This plate closes the top of a drone's electronics bay and ties six arms together. We need 100 a year. Datum: the aircraft's centre, x across, y along; sizes in mm.

- Outline, set by the sealed canopy's skirt: corners of one quarter (189.5, 27), (135, 45), (128, 112), (118, 151), (71, 178), mirrored both ways.
- Six arm blocks, 60° apart from +x: M3 threads at 136 and 171 along each arm, 21 either side.
- M3 posts below at (±72, ±50) and (±28, ±122); above at radius 160 on ±x and 173 on the other four arms; a receiver stand at (0, -100).
- Four side walls and two end walls, 1 thick, rise 1.1 past the bay's top and must be sealed. Side walls follow (168, 25.8), (129, 41), (121, 122), (106, 132.8), mirrored; end walls lie at y ±158, 123.5 long.
- Plugs out to radius 68 are reached from above.
- Each arm pushes inward with 950 N.
- Low mass matters.

The plate works mostly in its own plane, so 2 mm of 6061-T6 is enough, routed from sheet and anodised. A 150 mm hole in the middle gives a hand access to the plugs. Eleven windows with 12 mm corners take out about 98 g more. Behind a side arm the push passes through two bars 13 mm wide: 950 N / (2 × 13 × 2 mm²) is about 18 MPa. The bars' middles lie 11.5 mm outside the arm's screws, so the bars bend too: at most 475 N × 11.5 mm / (2 × 13² / 6 mm³), about 97 MPa. Together that is 115 MPa, under half of the alloy's yield of 240 MPa, so the windows leave strength enough.

The walls stand in grooves 1.2 mm deep, which leaves 0.8 mm of plate. The grooves are 2.5 mm wide for walls of 1 mm. That 0.75 mm on each side lets the plate drop over all six walls at once, and sealant fills the rest. Rim, windows and the large hole are chamfered 0.3 mm on both faces, because hands and leads touch them. All screw holes are 3.4 mm, clear for M3.

The part in FreeCAD (millimetres):

```python
"""Upper plate, drawn upside down with its grooves on top; it is turned over about y to fit. Its grooves are wide, so that it finds all six walls at once."""

import math
import FreeCAD as App
import Part
from FreeCAD import Vector

ARMS = 6
ROOT_RADIUS = 190
CLEAR = {3: 3.4, 4: 4.5, 5: 5.5, 6: 6.4}
UPPER_T = 2
PLATE_CORNERS = [(189.5, 27), (135, 45), (128, 112), (118, 151), (71, 178)]  # one quarter
PLATE_CORNER_R = 8
EDGE_BREAK = 0.3  # on both faces, where a hand or a lead meets a cut edge
HATCH_D = 150
POCKET_R = 12
ROOF_WINDOWS = [((0, 116), 42, 54), *(((side * x, y), width, length) for side in (-1, 1) for x, y, width, length in ((108, 0, 34, 52), (97, -70, 36, 62), (97, 70, 36, 62), (55, -92, 30, 40), (55, 92, 30, 40)))]
WALL_T = 1
WALL_BEND_R = 2
ROOF_GROOVE_W = 2.5
WALL_GROOVE_H = 1.2
FLANK_LINE = [(168, 25.8), (129, 41), (121, 122), (106, 132.8)]
END_WALL_Y, END_WALL_L = 158, 123.5
DECK_POSTS = [(x, y) for x in (-72, 72) for y in (-50, 50)]
RIM_POSTS = [(x, y) for x in (-28, 28) for y in (-122, 122)]
LEAD_WAY_D = 20
BLOCK_SCREWS = [(x, y) for x in (-54, -19) for y in (-21, 21)]
CANOPY_SCREW_RADII = (160, 173, 173, 160, 173, 173)
GNSS_AT = (0, -100)
Z = Vector(0, 0, 1)


def polar(radius, degrees, across=0):
    a = math.radians(degrees)
    return radius * math.cos(a) - across * math.sin(a), radius * math.sin(a) + across * math.cos(a)


def all_round(quarter):
    """The corners of an outline that is symmetric both ways, from those of one quarter."""
    half = quarter + [(-x, y) for x, y in reversed(quarter)]
    return half + [(-x, -y) for x, y in half]


def rounded_corner(before, corner, after, radius):
    """Start, middle and end of the arc that rounds a corner."""
    u = (before - corner).normalize()
    v = (after - corner).normalize()
    half = u.getAngle(v) / 2
    reach = radius / math.tan(half)
    middle = corner + (u + v).normalize() * (radius / math.sin(half) - radius)
    return corner + u * reach, middle, corner + v * reach


def rounded_face(corners, radius):
    """A polygon with all its corners rounded."""
    points = [Vector(x, y, 0) for x, y in corners]
    arcs = [rounded_corner(points[i - 1], points[i], points[(i + 1) % len(points)], radius) for i in range(len(points))]
    edges = []
    for i, arc in enumerate(arcs):
        edges.append(Part.LineSegment(arcs[i - 1][2], arc[0]).toShape())
        edges.append(Part.Arc(*arc).toShape())
    return Part.Face(Part.Wire(edges))


def windows(places, depth):
    """Rounded rectangles: middle, width, length."""
    solids = []
    for (x, y), width, length in places:
        w, h = width / 2, length / 2
        corners = [(x - w, y - h), (x + w, y - h), (x + w, y + h), (x - w, y + h)]
        solids.append(rounded_face(corners, POCKET_R).extrude(Z * depth))
    return solids


ARM_ANGLES = [k * 360 / ARMS for k in range(ARMS)]
BLOCK_HOLES = [polar(ROOT_RADIUS + x, a, y) for a in ARM_ANGLES for x, y in BLOCK_SCREWS]
CANOPY_POSTS = [polar(r, a) for r, a in zip(CANOPY_SCREW_RADII, ARM_ANGLES)]
UPPER_PLATE_HOLES = [(CLEAR[3], BLOCK_HOLES + DECK_POSTS + RIM_POSTS + CANOPY_POSTS + [GNSS_AT]), (HATCH_D, [(0, 0)])]


def drills(holes, z, depth):
    return [Part.makeCylinder(d / 2, depth, Vector(x, y, z)) for d, places in holes for x, y in places]


WALL_TURNS = [(1, 1), (-1, 1), (-1, -1), (1, -1)]


def wall_lines():
    """The middle lines of the six walls between the root blocks."""
    flanks = [[Vector(sx * x, sy * y, 0) for x, y in FLANK_LINE] for sx, sy in WALL_TURNS]
    return flanks + [[Vector(-END_WALL_L / 2, y, 0), Vector(END_WALL_L / 2, y, 0)] for y in (-END_WALL_Y, END_WALL_Y)]


def groove_face(points, width, radius):
    """A band with round ends along a line whose bends have the given middle radius."""
    there = [(points[0], points[1] - points[0])]  # point, direction
    for before, corner, after in zip(points, points[1:], points[2:]):
        start, middle, end = rounded_corner(before, corner, after, radius)
        there += [(start, corner - before), (middle, end - start), (end, after - corner)]
    there.append((points[-1], points[-1] - points[-2]))
    back = [(p, d * -1) for p, d in reversed(there)]

    edges = []
    for way in (there, back):
        rim = [p - Z.cross(d).normalize() * (width / 2) for p, d in way]
        edges.append(Part.LineSegment(rim[0], rim[1]).toShape())
        for i in range(1, len(rim) - 2, 3):
            edges.append(Part.Arc(rim[i], rim[i + 1], rim[i + 2]).toShape())
            edges.append(Part.LineSegment(rim[i + 2], rim[i + 3]).toShape())
        p, d = way[-1]
        tip = p + Vector(d).normalize() * (width / 2)
        edges.append(Part.Arc(rim[-1], tip, p * 2 - rim[-1]).toShape())
    return Part.Face(Part.Wire(edges))


thickness = UPPER_T
holes = UPPER_PLATE_HOLES
groove = ROOF_GROOVE_W
cut_outs = ROOF_WINDOWS
depth = UPPER_T

plate = rounded_face(all_round(PLATE_CORNERS), PLATE_CORNER_R).extrude(Z * thickness)
plate = plate.cut(drills([(d, places) for d, places in holes if d >= LEAD_WAY_D], 0, thickness) + windows(cut_outs, depth))
rims = [e for e in plate.Edges if abs(e.CenterOfMass.z - thickness / 2) > thickness / 4]
plate = plate.makeChamfer(EDGE_BREAK, rims)
plate = plate.cut(drills([(d, places) for d, places in holes if d < LEAD_WAY_D], 0, thickness))

grooves = []
for line in wall_lines():
    face = groove_face(line, groove, WALL_BEND_R + WALL_T / 2)
    face.translate(Z * (thickness - WALL_GROOVE_H))
    grooves.append(face.extrude(Z * WALL_GROOVE_H))
plate = plate.cut(grooves)

result = plate
Part.show(result)
```
